Please design the right lower knife of a harvester head. It wraps round a stem, holds it and shears branches. 300 a year, outdoors, with grit and frost.

It turns on a 45 mm pin, 340 mm to the right of the stem's middle. Heights count from the plate under it; the plate above is at 345 mm. A flanged bush at each end (53 mm outside, 41 mm deep, 4 mm flange) needs 1 mm of end play. A grease nipple M10x1 in the hub's side feeds both.

The stem rests against a roller 8 mm behind the pin's axis. The knife swings about 94 degrees, from clear of a 550 mm stem to closed on one of 110 mm. Beyond 140 mm from the pin, a second knife passes above it from height 133 mm.

Two lever cheeks go round the hub at heights 12 to 27 mm (bore 78.0) and 63 to 78 mm (bore 80.2); the upper one is open over 160 degrees, where the blade leaves the hub. They bring up to 4.2 kNm. A branch can load the edge with 36.5 kN along the stem.

A curved blade that tapers to a point and grows out of a long hub is a casting. I sand-cast it in 42CrMo4, which can be quenched and tempered right through once the levers are on, so that edge and root are both hard.

The hub is 335 mm long: 345 less two flanges and 1 mm of play at each end. It has a 53 mm seat at each end and 48 mm between them, free of the pin.

The branch force bends the blade along the stem, so I make it deep in that direction, at least 115 mm over its first half. Beyond the root its top edge is at 131 mm or lower, under the other knife. Two back ribs stiffen it, with a cored gap of 24 mm between them to save weight. A fin ties the blade to the hub. Strength at the root is still to be tested.

Both edges are ground over some 190 mm in the middle, at 40 degrees to a plane across the stem, which leaves a wedge of 51 degrees. From there the blade tapers away from the wheel, and keeps its cast land out to the thin tip. Draft is 1.2 degrees. Four 12 mm holes pierce the ribs. The one at (165, -403) leaves about 7 mm of the lower rib outside it; 6 mm further out it would leave less than 2 mm, where a crack can start.

CAD program (CadQuery, mm):

```python
"""Right lower knife, drawn open about its pin's axis. z = 0 is the mould's parting, 84 mm over the plate under the knife; constants in _Z count from 255 mm under that plate."""

import math
import cadquery as cq

BOTTOM_Z, BOTTOM_T = 235, 20
LUG_Z = 600
BOTTOM_TOP = BOTTOM_Z + BOTTOM_T
LUG_T = 15
GAP = 0.2  # a side, where one welded piece sits in or round another
EDGE_ANGLE, EDGE_LAND = 40, 0.5
BUSH_D = 53
BUSH_L = 45
BUSH_RIM = 4
END_PLAY = 1
LEAD_IN = 0.5
HUB_END = BUSH_RIM + END_PLAY
HUB_R, TUBE_BORE = 40, 48
FORK = 36
FORK_OUT = FORK / 2 + LUG_T
LOWER_LINE = ((-22, -63), -61, [(215,), (215, 62), (90,)])
RIGHT_RIB_Z = 339
RIB_GAP = 24
RIGHT_ROWS = [  # place, height over and under the two ribs' middle, width of the upper and the lower rib, half the height over both
    (0, 84, 68, 76, 104, 25), (0.055, 60, 68, 78, 112, 25), (0.11, 50, 68, 78, 116, 25), (0.165, 47, 68, 77, 114, 25), (0.33, 47, 68, 69, 90, 25), (0.5, 47, 68, 58, 74, 25),
    (0.61, 42, 57, 62, 66, 25), (0.72, 37, 45, 86, 80, 24), (0.83, 29, 31, 48, 50, 21), (0.94, 14, 14, 20, 20, 10), (1, 4, 4, 7, 7, 3)]
RIGHT_RIB_HOLES = [(165, -403), (167, -424), (112, -462), (86, -496)]
LOWER_HUB = (BOTTOM_TOP + HUB_END, LUG_Z - HUB_END)
LOWER_CYLINDER_Z = 300
DRAFT = 1.2
CAST_LAND = 3
LOWER_GROUND = (0.18, 0.64)
WHEEL_CUT = 8
Z = cq.Vector(0, 0, 1)
EYE = "eye"


def polar(r, angle, about=(0, 0)):
    return about[0] + r * math.cos(math.radians(angle)), about[1] + r * math.sin(math.radians(angle))


def outline(*corners):
    """A closed outline: (x, y) is a sharp corner, (x, y, r) a rounded one, (x, y, r, EYE) a circle that it wraps."""
    if sum(a[0] * b[1] - a[1] * b[0] for a, b in zip(corners, corners[1:] + corners[:1])) < -1e-6:
        corners = corners[::-1]

    def tangents(circles):
        for (a, ra), (b, rb) in zip(circles, circles[1:] + circles[:1]):
            angle = math.atan2((b - a).y, (b - a).x) - math.asin((rb - ra) / (b - a).Length)
            left = cq.Vector(-math.sin(angle), math.cos(angle))
            yield a - left * ra, b - left * rb

    circles = [(cq.Vector(c[0], c[1]), c[2] if len(c) == 4 else 0) for c in corners]
    ways = [(end - start).normalized() for start, end in tangents(circles)]
    for k, corner in enumerate(corners):
        if len(corner) == 3:
            u, v = ways[k - 1] * -1, ways[k]
            inward = (u + v).normalized() * (corner[2] / math.sin(u.getAngle(v) / 2))
            circles[k] = (circles[k][0] + inward, math.copysign(corner[2], v.cross(u).z))
    runs, edges = list(tangents(circles)), []
    for (start, end), (following, _) in zip(runs, runs[1:] + runs[:1]):
        edges.append(cq.Edge.makeLine(start, end))
        if (following - end).Length > 1e-6:
            edges.append(cq.Edge.makeTangentArc(end, (end - start).normalized(), following))
    return cq.Wire.assembleEdges(edges)


def prism(height, *corners):
    """A drafted prism that stands on the parting."""
    return cq.Workplane(obj=outline(*corners)).toPending().extrude(height, taper=DRAFT)


def turned(*corners):
    """A turned piece from (diameter, z)."""
    return cq.Workplane("XZ").polyline([(d / 2, z) for d, z in corners]).close().revolve(360, (0, 0, 0), (0, 1, 0))


SLOPE = math.tan(math.radians(DRAFT))


def blade_line():
    """The stem side of a blade, seen along the stem."""
    start, heading, ((stem,), (r, turn), (tip,)) = LOWER_LINE
    chord = 2 * r * math.sin(math.radians(turn / 2))
    return (
        cq.Workplane("XY")
        .moveTo(*start)
        .polarLine(stem, heading)
        .tangentArcPoint(polar(chord, heading - turn / 2))
        .polarLine(tip, heading - turn)
        .wire()
        .val()
    )


def ground_line():
    """The part of the blade's line that the wheel follows."""
    start, heading, legs = LOWER_LINE
    first, last = (blade_line().positionAt(u) for u in LOWER_GROUND)
    return (
        cq.Workplane("XY")
        .moveTo(first.x, first.y)
        .lineTo(*polar(legs[0][0], heading, start))
        .tangentArcPoint((last.x, last.y), relative=False)
        .wire()
        .val()
    )


def bevel(path, z, passes=1):
    """What the wheel takes off an edge that runs along this path at height z."""
    up, land = math.copysign(1, z), abs(z) * SLOPE + EDGE_LAND

    def point(out):
        """On the ground face, this far out from the stem side."""
        height = z - up * (out - land) * math.tan(math.radians(EDGE_ANGLE))
        return path.positionAt(0) + Z.cross(path.tangentAt(0)) * out + Z * height

    heel, beyond = point(WHEEL_CUT * passes), point(-4)
    above = beyond + Z * (up * 6)
    wedge = cq.Wire.makePolygon([heel, beyond, above, cq.Vector(heel.x, heel.y, above.z)], close=True)
    return cq.Workplane(obj=wedge).toPending().sweep(path.moved(cq.Location((0, 0, heel.z))))


def blade(rows, profile, count=19):
    """A blade along its stem side, lofted through profile(sizes), which gives (outward, z)."""
    wire, sections = blade_line(), []
    for k in range(count):
        u = rows[-1][0] * k / (count - 1)
        a, b = next((a, b) for a, b in zip(rows, rows[1:]) if u <= b[0] + 1e-9)
        sizes = [p + (q - p) * (u - a[0]) / (b[0] - a[0]) for p, q in zip(a[1:], b[1:])]
        place, out = wire.positionAt(u), Z.cross(wire.tangentAt(u))
        sections.append(cq.Wire.makePolygon([place + out * n + Z * z for n, z in profile(*sizes)], close=True))
    return cq.Solid.makeLoft(sections)


def double_ribbed(over, under, upper, lower, half):
    """With the room between the ribs still filled."""
    def side(h, rib):
        slim = min(1, rib / 36)
        return [(h * SLOPE, h), (h * SLOPE + CAST_LAND, h), (CAST_LAND + 11 * slim, half + 0.5 * (h - half)), (CAST_LAND + 14 * slim, half), (rib - slim, 0.94 * half), (rib, 0.3 * half)]
    return [(0, 0), *side(over, upper), (max(upper, lower) + 0.5, 0), *[(n, -z) for n, z in reversed(side(under, lower))]]


def cast_hub(r, low, high):
    return turned((0, low), (2 * (r + low * SLOPE), low), (2 * r, 0), (2 * (r - high * SLOPE), high), (0, high))


def hub_bore(low, high):
    """Through a hub, with a bush's seat at each end."""
    mouth = BUSH_D + 2 * LEAD_IN
    return turned((0, low), (mouth, low), (BUSH_D, low + LEAD_IN), (BUSH_D, low + BUSH_L), (TUBE_BORE, low + BUSH_L), (TUBE_BORE, high - BUSH_L),
                  (BUSH_D, high - BUSH_L), (BUSH_D, high - LEAD_IN), (mouth, high), (0, high))


LOWER_HUB_R = HUB_R + (RIGHT_RIB_Z - LOWER_CYLINDER_Z - FORK_OUT) * SLOPE


def lower_nipple():
    r, angle, z = LOWER_HUB_R - 30 * SLOPE, 150, 30
    face = cq.Plane(origin=(*polar(r, angle), z), normal=(*polar(1, angle), 0))
    return cq.Workplane(face).circle(10 / 2).extrude(-20)


def lower_knife_casting():
    low, high = (z - RIGHT_RIB_Z for z in LOWER_HUB)
    collar = LOWER_CYLINDER_Z - FORK / 2 + GAP - RIGHT_RIB_Z
    _, over, under, *_ = RIGHT_ROWS[0]
    fin = [(collar, 42), (max(-under, collar + 10), 56), (0, 56), (over + 4, 56), (high - 12, 30)]  # z, reach
    fin_wires = [
        outline((0, 0, 27 - abs(z) * SLOPE, EYE), (*polar(reach, -100), 14 - abs(z) * SLOPE, EYE)).moved(cq.Location((0, 0, z)))
        for z, reach in fin
    ]
    # roots of the ribs
    upper_root = prism(27, (0, 0, 34, EYE), (2, -66, 8, EYE), (56, -74, 20, EYE))
    lower_root = prism(27, (0, -8, 26, EYE), (2, -66, 8, EYE), (88, -44, 14, EYE), (72, -8, 14, EYE)).mirror("XY")
    return (
        cast_hub(LOWER_HUB_R, low, high)
        .union(cq.Workplane(obj=blade(RIGHT_ROWS, double_ribbed)))
        .union(cq.Workplane(obj=cq.Solid.makeLoft(fin_wires, True)))
        .union(upper_root)
        .union(lower_root)
    )


def rib_core():
    """The room between the right knife's ribs."""
    line = blade_line()
    start, knee, end, past = (line.positionAt(u) + Z.cross(line.tangentAt(u)) * out for u, out in ((0.03, 22), (0.6, 44), (0.82, 21), (0.82, 110)))
    half = prism(RIB_GAP / 2, (start.x, start.y, 8), (knee.x, knee.y, 230), (end.x, end.y, 8), (past.x, past.y), (240, -470), (160, 22), (52, 22), (44, -36, 20))
    return half.mirror("XY", union=True)


_, ground_over, ground_under, *_ = RIGHT_ROWS[4]
ground = ground_line()

knife = (
    lower_knife_casting()
    .cut(rib_core())
    .cut(hub_bore(*[z - RIGHT_RIB_Z for z in LOWER_HUB]))
    .cut(lower_nipple())
    .cut(bevel(ground, ground_over, 2))
    .cut(bevel(ground, -ground_under))
    .cut(cq.Workplane("XY", origin=(0, 0, -100)).pushPoints(RIGHT_RIB_HOLES).circle(12 / 2).extrude(200))
)

result = knife
```
